A small optical module needs a handle that a finger swings 90° outward to unlatch it, and that then pulls it out. 200,000 a year. Positions are in mm from the hinge axis.
- Bearings: two grooves 1.25 wide, from 3.15 to 6.15 each side of centre.
- Nose: 12.3 wide, underside 9.83 below the axis; shoulders 13.7 wide stand 1.85 behind it. Two fibre plugs enter its front and must stay clear when the handle is shut.
- Conical seats in the nose's sides, 8.7 below the axis, 0.8 across and 0.2 deep, for holding it shut.
- Slider lip, 4.6 wide, about 0.7 in front of the axis and up to 1.6 above: push it 2.25 rearward. It tilts 6° on the way. The finger may need at most 10 N.
- Stop rails: 0.6 behind the axis, 0.63 to 1.45 above, 2.43 to 3.4 from centre.
- Pull: 12.5 N.
- Room when shut: 14 wide, 2.4 ahead of the axis, 11.2 below.

One closed frame does it all: two arms beside the nose, a grip under it, and journals with a crank between them. The ports stay open when it is shut, and the arms' heels rest on the nose shoulders.

The catch decides the material. Each arm has a leaf of 1.0 x 0.45 mm with a dimple 6.9 mm from its root. The dimple is 0.25 high and the arm stands 0.1 off the nose, so the leaf bends 0.15 mm. That takes about 2.1 N and gives some 430 MPa at the root, on every swing. I choose 42CrMo4 hardened to 44 HRC and nickel-plated, metal injection moulded because leaves, journals and crank then come in one piece.

The crank's rounded bar sits 1.0 mm ahead of the axis and 1.15 above. A quarter turn carries it 2.15 mm rearward, and the slider's tilt adds the rest. Its cheeks then meet the rails. Under the pull, each 1.1 mm journal carries 6.25 N. That is 6.6 MPa in shear and, even if the groove bears only at its middle, 1.93 mm from the arm's, about 92 MPa in bending: little for this steel.

CAD program (OpenSCAD, mm):

```openscad
// Bail. About its journals' axis, y.

$fn = 96;

GAP = 0.1;
EDGE_R = 0.2;
NECK_X = -5.7;
NECK_W = 12.3;
NOSE_LOW = -1.1;
NOSE_SEAM = 9.35;
PIVOT_X = -7.55;
JOURNAL_D = 1.1;
EYE_R = 1.45;
ARM_T = 0.65;
CRANK_W = 6.1;
CHEEK_T = 0.5;
BAR_T = 0.5;
CAM_X = -1.0;
CAM_W = 4.2;
CAM_R = 0.25;
BEARING_D = 1.25;
CHEEK_H = 0.6;
CAM_Z = 1.15;
GRIP_T = 0.7;
HEEL_H = 3.0;
LEAF_ROOT = -1.8;
LEAF_L = 7.5;
LEAF_W = 1.0;
LEAF_T = 0.45;
LEAF_SLIT = 0.3;
DIMPLE_Z = -8.7;
DIMPLE_D = 0.95;
DIMPLE_TIP = 0.15;
DIMPLE_H = 0.25;
PIVOT_Z = NOSE_SEAM - BEARING_D / 2;
ARM_Y = NECK_W / 2 + GAP;
SLIDER_Z = 8.4;

grip = NOSE_LOW - 2 * GAP - PIVOT_Z;
heel = NECK_X - PIVOT_X;
journal = JOURNAL_D / 2;
low = SLIDER_Z + 2 * GAP - PIVOT_Z;
back = BAR_T - EYE_R;
top = CAM_Z + CAM_R;

side = ARM_Y + ARM_T;
step = 360 / $fn;
eps = 0.01;

// A box from x0 to x1 and from z0 to z1, centred on y.
module block(x0, x1, width, z0, z1, y = 0) {
    translate([x0, y - width / 2, z0]) cube([x1 - x0, width, z1 - z0]);
}

// A profile in x and z, extruded to a width centred on y.
module extrude_y(width, y = 0) {
    translate([0, y, 0])
        rotate([90, 0, 0])
            linear_extrude(height = width, center = true) children();
}

// One layer of a convex profile whose edges are rounded on both sides.
module edge_layer(a) {
    extrude_y(2 * (side - EDGE_R * (1 - sin(a))))
        offset(delta = -EDGE_R * (1 - cos(a))) children();
}

module both_sides() {
    children();
    mirror([0, 1, 0]) children();
}

// The eyes and the straight part of the arms.
module upper_body() {
    hull()
        for (a = [0 : step : 90])
            edge_layer(a)
                hull() {
                    circle(r = EYE_R);
                    translate([-EYE_R, grip + HEEL_H])
                        square([2 * EYE_R, -grip - HEEL_H]);
                }
}

// The heels and the grip, with its round lower corners.
module lower_body() {
    hull()
        for (a = [0 : step : 90]) {
            inset = EDGE_R * (1 - cos(a));
            edge_layer(a)
                polygon([
                    [-EYE_R, grip],
                    [heel, grip],
                    [heel, grip + HEEL_H],
                    [2 * EYE_R - heel, grip + 3 * HEEL_H],
                    [-EYE_R, grip + 3 * HEEL_H]
                ]);
            both_sides()
                translate([-EYE_R + inset, side - GRIP_T, grip])
                    rotate([0, 90, 0])
                        cylinder(r = GRIP_T - EDGE_R * (1 - sin(a)), h = heel + EYE_R - 2 * inset);
        }
}

// arms and grip; the heels stop the closed bail on the nose
module arms() {
    difference() {
        union() {
            upper_body();
            lower_body();
        }
        block(-2 * EYE_R, 2 * EYE_R, 2 * ARM_Y, grip, 2 * EYE_R);
        both_sides()
            block(
                -LEAF_W / 2 - LEAF_SLIT,
                LEAF_W / 2 + LEAF_SLIT,
                ARM_T + 2 * eps,
                LEAF_ROOT - LEAF_L - LEAF_SLIT,
                LEAF_ROOT,
                ARM_Y + ARM_T / 2
            );
    }
}

// The cone on the bail's leaf.
module dimple() {
    translate([0, ARM_Y, DIMPLE_Z])
        rotate([90, 0, 0])
            rotate_extrude()
                polygon([
                    [0, -eps],
                    [DIMPLE_D / 2, -eps],
                    [DIMPLE_D / 2, 0],
                    [DIMPLE_TIP / 2, DIMPLE_H],
                    [0, DIMPLE_H]
                ]);
}

// a leaf in each arm, whose dimple clicks into the nose
module leaf() {
    block(-LEAF_W / 2, LEAF_W / 2, LEAF_T, LEAF_ROOT - LEAF_L, LEAF_ROOT + eps, ARM_Y + LEAF_T / 2);
    dimple();
}

// journals and crank cheeks
module crank() {
    translate([0, ARM_Y + eps, 0])
        rotate([90, 0, 0])
            cylinder(r = journal, h = ARM_Y - CRANK_W / 2 + CHEEK_T + eps);
    extrude_y(CHEEK_T, (CRANK_W - CHEEK_T) / 2)
        polygon([
            [-EYE_R, -journal],
            [0, -journal],
            [0, journal],
            [-CAM_R, CHEEK_H],
            [-EYE_R, CHEEK_H]
        ]);
}

// crank bar, with the cam that drives the slider's lip
module crank_bar() {
    block(-EYE_R, back, CRANK_W, low, CHEEK_H);
    extrude_y(CAM_W) {
        translate([-EYE_R, low]) square([back + EYE_R, CAM_Z - low]);
        translate([-EYE_R, low]) square([CAM_X + EYE_R, top - low]);
        translate([CAM_X, CAM_Z]) circle(r = CAM_R);
    }
}

module bail() {
    union() {
        arms();
        both_sides() {
            leaf();
            crank();
        }
        crank_bar();
    }
}

bail();
```
